- Holds the roll servo in a robot's right shoulder and carries the arm below.
- Datum: roll axis along y through the origin, -z down the arm, +x outward.
- Servo: horn face at y = -37.5, case 8 to 46 mm behind it, 40.7 x 19.7 mm, shaft 10.2 mm from its upper end. Tabs 17 to 19.5 mm behind the horn face, 54 mm over their ends, each with a 2 mm high rib on its horn side, holes on 48 x 10. It goes in from above.
- Idler: an M3 shoulder screw on the roll axis seats at y = 15.
- Twist horn: 20 mm disc, face at z = -39, axis at x = -16, four M3 threads on a 14 mm circle.
- It turns between fork cheeks at y = -37.5 and 21.5. A 22 mm hub round the idler's screw stands on the rear cheek and reaches in to y = 16.
- Load: 1.08 N m at either horn, and 0.37 N m of bending at the twist horn, or 0.97 N m when the roll servo stalls against the fingertips.
- Ten a year, indoors.

The servo should brace the bracket, so the cradle is a close sleeve: a 20.3 mm wide pocket with 2.4 mm walls, printed in PLA on its base. The pocket leaves 0.3 mm of play under the case, and two screws hold its lower tab.

Behind the servo the wall is 6.2 mm thick and rises round the roll axis. It takes a 5 mm long M3 insert in a 4 mm hole for the idler's screw.

The twist horn is 16 mm off centre, beyond the sleeve, so a 24 mm wide tongue reaches over it. A 1 mm recess centres the horn, and 3 mm stays under the screw heads: 39 N on 3 x 3 mm is 4.3 MPa at stall. Taken as 24 x 3 mm at its root, the tongue bears the 0.97 N m of bending with 27 MPa, about half of what PLA takes along its layers.

Two of those screws lie partly under the servo. They go in first, and the sleeve's wall is open above the tongue to give the driver room. The far wall has two windows.

CAD program (CadQuery, mm):

```python
"""Right cradle."""

import math
import cadquery as cq

TAPPING_PILOT = 2.3
TAPPING_SHORT = 9.5
M3_HEAD_ROOM = 6.2
M3_FITTED = 3.1  # drilled after printing: the horn screws drive a link as cross pins, with 4 MPa on the holes at stall
INSERT_D = 4
FIT, PILOT_FIT = 0.3, 0.15  # play a side in printed pockets, and round the twist horn
LEAD_IN = 0.6
SERVO_L, SERVO_W, SERVO_NEAR = 40.7, 19.7, 10.2
SERVO_FAR = SERVO_L - SERVO_NEAR
SERVO_MID = SERVO_L / 2 - SERVO_NEAR
COVER_TOP = 8
TAB_TOP = 17
TAB_UNDER = 19.5
SERVO_DEPTH = 46
TAB_SPAN = 54
TAB_PITCH = 48
TAB_ACROSS = 10
TAB_FAR = SERVO_MID + TAB_PITCH / 2
TAB_END = SERVO_MID + TAB_SPAN / 2
RIB_H = 2
RELIEF_DEEP = RIB_H + 0.4
HORN_D = 20
HORN_PCD = 14
POCKET_W = SERVO_W + 2 * FIT
POCKET_FAR = SERVO_FAR + FIT
POCKET_BOTTOM = SERVO_DEPTH + FIT
POCKET_TOP = COVER_TOP - FIT
HORN_SEAT_R, HORN_RECESS, SEAT_EDGE = HORN_D / 2 + PILOT_FIT, 1, 0.4
BASE_HORN_TURN = 45
IDLER_SEAT = 52.5
UNDER_HEAD = 3
BRACKET_L = 40  # roll axis to the base
HORN_OUT = BRACKET_L - HORN_RECESS  # roll axis to the twist horn
ROLL_HORN_Y = -37.5
TWIST_IN = 16
YOKE_WEB = 4
PAD_R = 12
CRADLE_WALL, CRADLE_TOP, CRADLE_EAR_R, CRADLE_BEVEL = 2.4, 12, 9, 8
CRADLE_WINDOWS_Y = ((-24, -11), (-7, 5))
CRADLE_HOLE_D, CRADLE_HOLES = 2, [(x, z) for x in (-7.5, 7.5) for z in (-16, -27)]
CRADLE_W = POCKET_W + 2 * CRADLE_WALL


def between(xs, ys, zs):
    """A block between two values on each axis."""
    size = [abs(b - a) for a, b in (xs, ys, zs)]
    return cq.Workplane("XY", origin=(min(xs), min(ys), min(zs))).box(*size, centered=False)


def ear(plane, radius, half, drop, skirt):
    """A round end about the origin, its flanks running out to half a width at drop below it, then straight down by skirt."""
    lean = math.acos(radius / math.hypot(half, drop)) - math.atan2(drop, half)
    x, y = radius * math.cos(lean), radius * math.sin(lean)
    return (
        plane.moveTo(-x, y)
        .threePointArc((0, radius), (x, y))
        .lineTo(half, -drop)
        .lineTo(half, -drop - skirt)
        .lineTo(-half, -drop - skirt)
        .lineTo(-half, -drop)
        .close()
    )


def mouth(plane, w, h):
    """The lead-in of a w x h pocket that lies under the plane."""
    return (
        plane.rect(w + 2 * LEAD_IN, h + 2 * LEAD_IN)
        .workplane(offset=-2 * LEAD_IN)
        .rect(w - 2 * LEAD_IN, h - 2 * LEAD_IN)
        .loft()
    )


def horn_holes(horn_x, start, deep):
    """Four fitted holes for a horn that lies under the plane, with room for the heads above it."""
    face = cq.Workplane("XY", origin=(horn_x, 0, -HORN_OUT))
    holes = face.polarArray(HORN_PCD / 2, start, 360, 4).circle(M3_FITTED / 2).extrude(deep)
    heads = (
        face.workplane(offset=UNDER_HEAD)
        .polarArray(HORN_PCD / 2, start, 360, 4)
        .circle(M3_HEAD_ROOM / 2)
        .extrude(deep - UNDER_HEAD)
    )
    return holes.union(heads)


def horn_recess(horn_x):
    """The pilot for a horn in a bracket's base."""
    return (
        cq.Workplane("XZ", origin=(horn_x, 0, -BRACKET_L))
        .polyline([
            (0, 0),
            (HORN_SEAT_R + SEAT_EDGE, 0),
            (HORN_SEAT_R, SEAT_EDGE),
            (HORN_SEAT_R, HORN_RECESS),
            (0, HORN_RECESS),
        ])
        .close()
        .revolve(360, (0, 0), (0, 1))
    )


def base_pad(horn_x):
    """The tongue of a base that reaches over the twist horn."""
    return (
        cq.Workplane("XY", origin=(horn_x, 0, -BRACKET_L))
        .circle(PAD_R)
        .extrude(YOKE_WEB + 1)
        .union(between((horn_x, 0), (-PAD_R, PAD_R), (-BRACKET_L, -BRACKET_L + YOKE_WEB + 1)))
    )


horn_x = -TWIST_IN

top, bottom, seat, tab = (ROLL_HORN_Y + depth for depth in (POCKET_TOP, POCKET_BOTTOM, IDLER_SEAT, TAB_UNDER))
front = top - CRADLE_WALL

part = (
    between((-CRADLE_W / 2, CRADLE_W / 2), (front, seat), (-BRACKET_L, -CRADLE_TOP))
    .edges("|Z")
    .fillet(2)
    .union(
        ear(cq.Workplane("XZ", origin=(0, bottom, 0)), CRADLE_EAR_R, CRADLE_W / 2 - 2, CRADLE_TOP, 1)
        .extrude(bottom - seat)
    )
    .union(base_pad(horn_x))
    .cut(between((-POCKET_W / 2, POCKET_W / 2), (top, bottom), (-POCKET_FAR, -CRADLE_EAR_R)))
    .cut(between((-POCKET_W / 2, POCKET_W / 2), (ROLL_HORN_Y + TAB_TOP - RELIEF_DEEP, tab), (-TAB_END - FIT, -CRADLE_EAR_R)))
)

bevel = (
    cq.Workplane("YZ")
    .polyline([(front, CRADLE_BEVEL - BRACKET_L), (front, -BRACKET_L), (front + CRADLE_BEVEL, -BRACKET_L)])
    .close()
    .extrude(CRADLE_W, both=True)
)
part = part.cut(bevel)

# open above the horn screws
part = part.cut(between((-CRADLE_W, -POCKET_W / 2), (-bottom, bottom), (-POCKET_FAR, 0)))
for y0, y1 in CRADLE_WINDOWS_Y:
    window = between((POCKET_W / 2 - 0.1, CRADLE_W / 2 + 0.1), (y0, y1), (-27, -16))
    part = part.cut(window.edges("|X").fillet(2.5))

tabs = cq.Workplane("XZ", origin=(0, tab, -TAB_FAR))
tab_holes = [(-TAB_ACROSS / 2, 0), (TAB_ACROSS / 2, 0)]
part = (
    part.cut(tabs.pushPoints(tab_holes).circle(TAPPING_PILOT / 2).extrude(1 - TAPPING_SHORT))
    .cut(tabs.pushPoints(tab_holes).circle(M3_HEAD_ROOM / 2).extrude(tab - front))
)
for x, _ in tab_holes:
    part = part.cut(between((x - M3_HEAD_ROOM / 2, x + M3_HEAD_ROOM / 2), (top, tab), (-TAB_FAR, -SERVO_FAR)))

lead_in = mouth(
    cq.Workplane("XY", origin=(0, (top + bottom - LEAD_IN) / 2, -CRADLE_TOP)),
    POCKET_W,
    bottom - top - LEAD_IN,
)
part = (
    part.cut(horn_recess(horn_x))
    .cut(horn_holes(horn_x, BASE_HORN_TURN, HORN_OUT - POCKET_FAR + 0.1))
    .cut(lead_in)
    .cut(
        cq.Workplane("XZ", origin=(0, front, 0))
        .pushPoints(CRADLE_HOLES)
        .circle(CRADLE_HOLE_D / 2)
        .extrude(-CRADLE_WALL)
    )
    .cut(cq.Workplane("XZ").circle(INSERT_D / 2).extrude(2 * BRACKET_L, both=True))
)

result = part
```
